The left wing panel of a small drone plugs into the centre section and must click home. Design the rib that ends the foam panel and holds it there.

Datum: x outboard from the centreline, y aft, z up. The joint face is x 241; the panel has a 2 mm recess there, y −19 to 74, inside a wing section 19 mm thick. Tubes of 7.9 mm at y 30 and 4 mm at y 62 pass through, both at z 2.5.

The centre section offers a slot 12.6 wide and 2.4 high, centred at y −10, z 2.5. A notch at its rear edge, y −5.7 to −3.7, rises to z 5.4. Behind the slot, at x 233.5, stands a sprung vertical pin: a 3 mm neck up to z 1.5, then a cone to a 6 mm collar. It can rise 2.4.

The 35 g panel pulls outward with 1.4 N at 4 g. The opposite panel, turned over, must not fit. Yearly need: 3,000.

The rib has to spread the tubes' load into foam and carry a small, precise catch, so I mould it in glass-filled nylon. The plate is 2 mm thick and follows the wing section. Its holes are 0.05 mm over the tubes, for glue.

A tongue 12 wide and 2 thick reaches 16.5 mm inboard. Its keyhole has a 6.3 mm circle for the pin's collar and a 3.4 mm slot to the tip for the neck. The tip is only 0.5 thick and rises to full height over 4 mm, so pushing the wing home lifts the pin by its cone. The collar then drops into the circle. Raising the pin leaves just the neck in the slot, and the wing slides off.

A key 1.4 wide stands on the tongue's rear edge up to z 5.1. It enters the notch one way up only. The mould parts at z 2, the top of the thin tip, so no slide is needed for the tongue.

The model, in build123d:

```python
"""Root rib left. It is drawn as the right rib and mirrored at the end, so outboard is -x in the result: the joint face lies at x -241."""

import math
from bisect import bisect
from functools import cache
from build123d import *

DRAFT = 1
SEAM_DRAFT = 0.6
GLUE = 0.05
SIDES = (-1, 1)
CENTRE_ROWS = [
    (0, -260, 142, 25.5, 0.48, 0.9, 13.5, 52, 0.48, 27, 0),
    (20, -253, 141, 24.5, 0.48, 0.92, 13.5, 52, 0.47, 26, 0),
    (31, -243, 140, 23, 0.47, 0.98, 12.5, 51, 0.46, 23, 0),
    (39, -222, 138, 22, 0.46, 0.96, 10.5, 44.5, 0.44, 15, 0),
    (46, -201, 134, 21, 0.43, 0.9, 5.5, 37, 0.39, 7, 0),
    (53, -178, 129, 19.5, 0.4, 0.8, 3, 29.5, 0.33, 3.5, 0),
    (63, -133, 123, 17, 0.35, 0.64, 2, 21, 0.26, 2, 0.8),
    (72, -95, 120, 15.3, 0.31, 0.54, 1.6, 12, 0.25, 1.6, 1.6),
    (80, -81, 119, 14.6, 0.28, 0.5, 1.6, 8.6, 0.27, 1.6, 1.9),
    (100, -73, 119, 14, 0.28, 0.5, 1.6, 7.6, 0.28, 1.6, 1.9),
    (160, -59, 121, 13, 0.28, 0.5, 1.6, 7.1, 0.28, 1.6, 1.7),
    (241, -41, 124, 11.7, 0.28, 0.5, 1.6, 6.4, 0.28, 1.6, 1.5)]
REFLEX_AT = 0.8      # share of the chord
WING_JOINT = CENTRE_ROWS[-1][0]
NOSE_JOINT = -190
DROOP_FROM, DROOP = -80, 11
FOIL_POINTS = 16
BEND_X, BEND_R, WINGLET_LEAN, WINGLET_RUN = 503.3, 33, 17, 50
BEND_RUN = BEND_R * math.radians(90 - WINGLET_LEAN)
TIP_ROWS = [
    CENTRE_ROWS[-1],
    (400, -5, 131, 9.9, 0.28, 0.5, 1.6, 5.3, 0.28, 1.6, 1.4),
    (BEND_X, 19, 138, 8.2, 0.28, 0.5, 1.6, 4.5, 0.28, 1.6, 1.2),
    (BEND_X + BEND_RUN / 2, 32, 142, 6.4, 0.28, 0.5, 1.6, 3.6, 0.28, 1.6, 0.6),
    (BEND_X + BEND_RUN, 58, 150, 4.6, 0.3, 0.5, 1.6, 2.6, 0.3, 1.6, 0),
    (BEND_X + BEND_RUN + WINGLET_RUN, 138, 176, 2.2, 0.3, 0.5, 1.6, 1.5, 0.3, 1.6, 0)]
SPAR_Y = 30
SPAR_Z = 2.5
WING_SPAR_D = 7.9
ROD_Y = 62
ROD_D = 4
SADDLE_X = 186
LATCH_AT = (233.5, -10)
LATCH_D = 6
LATCH_NECK = 3
RIB_T, RIB_Y, TONGUE = 2, (-19, 74), (12, 2, 16.5)
TONGUE_RAMP, TONGUE_KEY = (4, 0.5), (4.5, 1.4, 2.6)                       # the ramp's run and its tip; the key that refuses the other wing
RIB_PARTING = SPAR_Z - TONGUE[1] / 2 + TONGUE_RAMP[1]


def slab(x0, x1, y0, y1, z0, z1):
    return Solid.make_box(abs(x1 - x0), abs(y1 - y0), abs(z1 - z0), Plane((min(x0, x1), min(y0, y1), min(z0, z1))))


def peg(d, z0, z1, draft=DRAFT):
    """A round peg, d across at z0, that narrows toward z1."""
    plane, high = Plane((0, 0, z0), (1, 0, 0), (0, 0, z1 - z0)), abs(z1 - z0)
    return Solid.make_cone(d / 2, d / 2 - high * math.tan(math.radians(draft)), high, plane) if draft else Solid.make_cylinder(d / 2, high, plane)


def plate(width, length, r=0.0, at=(0, 0)):
    with BuildSketch() as outline:
        with Locations(at):
            RectangleRounded(width, length, r) if r else Rectangle(width, length)
    return outline.face()


def drawn(outline, z0, z1, draft=DRAFT):
    """An outline at z0, drawn to z1 and narrowing on the way."""
    start = Pos(0, 0, z0) * outline
    if not draft:
        return Solid.extrude(start, (0, 0, z1 - z0))
    end = outline.outer_wire().offset_2d(-abs(z1 - z0) * math.tan(math.radians(draft)), Kind.INTERSECTION)
    return Solid.make_loft([start.outer_wire(), Pos(0, 0, z1) * end], ruled=True)


def row_at(rows, at):
    """The row at a place between the given ones, on curves that never overshoot them."""
    k = min(max(bisect([row[0] for row in rows], at) - 1, 0), len(rows) - 2)
    step = rows[k + 1][0] - rows[k][0]
    t = (at - rows[k][0]) / step

    def slope(i, column):
        rates = [(b[column] - a[column]) / (b[0] - a[0]) for a, b in zip(rows[max(i - 1, 0):i + 1], rows[max(i, 1):i + 2])]
        return 2 * rates[0] * rates[-1] / (rates[0] + rates[-1]) if rates[0] * rates[-1] > 0 else 0

    return (at, *((1 + 2 * t) * (1 - t) ** 2 * rows[k][c] + t * t * (3 - 2 * t) * rows[k + 1][c]
                  + step * t * (1 - t) * ((1 - t) * slope(k, c) - t * slope(k + 1, c)) for c in range(1, len(rows[k]))))


def curve(points, **ends):
    return Edge.make_spline(points, parameters=list(range(len(points))), **ends)


def across(x):
    return Plane((x, 0, 0), (0, 1, 0), (1, 0, 0))


def droop(y):
    """The chine sinks toward the nose."""
    return -DROOP * (min(y - DROOP_FROM, 0) / (NOSE_JOINT - DROOP_FROM)) ** 2


def foil_heights(row, u):
    """Back and belly of a section at the share u of its chord."""
    def ordinate(height, crest, power, tail):
        return height * (u / crest * (max(1 - u, 0) / (1 - crest)) ** (1 / crest - 1)) ** power + tail * u

    sag = ordinate(row[10], REFLEX_AT, 1 / (1 / REFLEX_AT - 1), 0)
    return ordinate(*row[3:7]) - sag, -ordinate(row[7], row[8], 0.5, row[9]) - sag


def foil(row, plane, inset=0.0):
    """A reflexed aerofoil with a blunt trailing edge, in a plane whose x runs aft."""
    lead, trail, arc = row[1], row[2], 0.85 * math.pi
    back, belly = [], []
    for k in range(FOIL_POINTS + 1):
        u = (1 - math.cos(arc * k / FOIL_POINTS)) / (1 - math.cos(arc))
        y, (top, bottom) = lead + u * (trail - lead), foil_heights(row, u)
        thinner = min(inset, 0.4 * (top - bottom))
        back.append(plane.from_local_coords((y, droop(y) + top - thinner)))
        belly.append(plane.from_local_coords((y, droop(y) + bottom + thinner)))
    bulge = plane.from_local_coords((trail + 0.1 * (row[6] + row[9]), 0))
    return Wire([curve(back[::-1] + belly[1:]), curve([belly[-1], bulge, back[-1]])])


def centre_row(x):
    return row_at([(-CENTRE_ROWS[1][0], *CENTRE_ROWS[1][1:]), *CENTRE_ROWS], abs(x))


@cache
def joint_skin(inset=0.0):
    """The straight stretch of wing on both sides of the joint face; the rib is trimmed to it."""
    inner, outer = SADDLE_X - 5, WING_JOINT + 5
    return Solid.make_loft([foil(centre_row(inner), across(inner), inset), foil(row_at(TIP_ROWS, outer), across(outer), inset)], ruled=True)


def along_span(y, d, x0, x1):
    return across(x0).location * Pos(y, SPAR_Z) * peg(d, 0, x1 - x0, 0)


def rib_holes():
    return [along_span(y, d + GLUE, WING_JOINT - 1, WING_JOINT + RIB_T + 1) for y, d in ((SPAR_Y, WING_SPAR_D), (ROD_Y, ROD_D))]


def make_root_rib_right():
    """The ramp at its tongue's tip lifts the latch as the wing is pushed home."""
    tip, (run, _), (key_long, key_wide, key_high) = WING_JOINT - TONGUE[2], TONGUE_RAMP, TONGUE_KEY
    with BuildPart() as rib:
        for side in SIDES:
            add(drawn(plate(RIB_T, RIB_Y[1] - RIB_Y[0], at=(WING_JOINT + RIB_T / 2, sum(RIB_Y) / 2)), RIB_PARTING, SPAR_Z + side * 12, SEAM_DRAFT))
        add(joint_skin(), mode=Mode.INTERSECT)
        with BuildSketch(Plane.XY.offset(SPAR_Z)) as tongue:
            with Locations((WING_JOINT + 1, LATCH_AT[1])):
                Rectangle(TONGUE[2] + 1, TONGUE[0], align=(Align.MAX, Align.CENTER))
            chamfer(tongue.vertices().group_by(Axis.X)[0], 1.5)
            with Locations(LATCH_AT):
                Circle(LATCH_D / 2 + 0.15, mode=Mode.SUBTRACT)
                Rectangle(TONGUE[2], LATCH_NECK + 0.4, align=(Align.MAX, Align.CENTER), mode=Mode.SUBTRACT)
        extrude(amount=TONGUE[1] / 2, both=True)
        with BuildSketch(Plane.XZ.offset(-LATCH_AT[1])):
            Polygon((tip, RIB_PARTING), (tip + run, SPAR_Z + TONGUE[1] / 2), (tip, SPAR_Z + TONGUE[1] / 2), align=None)
        extrude(amount=TONGUE[0], both=True, mode=Mode.SUBTRACT)
        edge = LATCH_AT[1] + TONGUE[0] / 2
        add(slab(WING_JOINT - key_long, WING_JOINT + 1, edge - key_wide, edge, SPAR_Z, SPAR_Z + key_high))
        add(rib_holes(), mode=Mode.SUBTRACT)
    return rib.part


shape = make_root_rib_right()
about = Plane.YZ

with BuildPart() as mirrored:
    mirror(shape, about)

result = mirrored.part
```
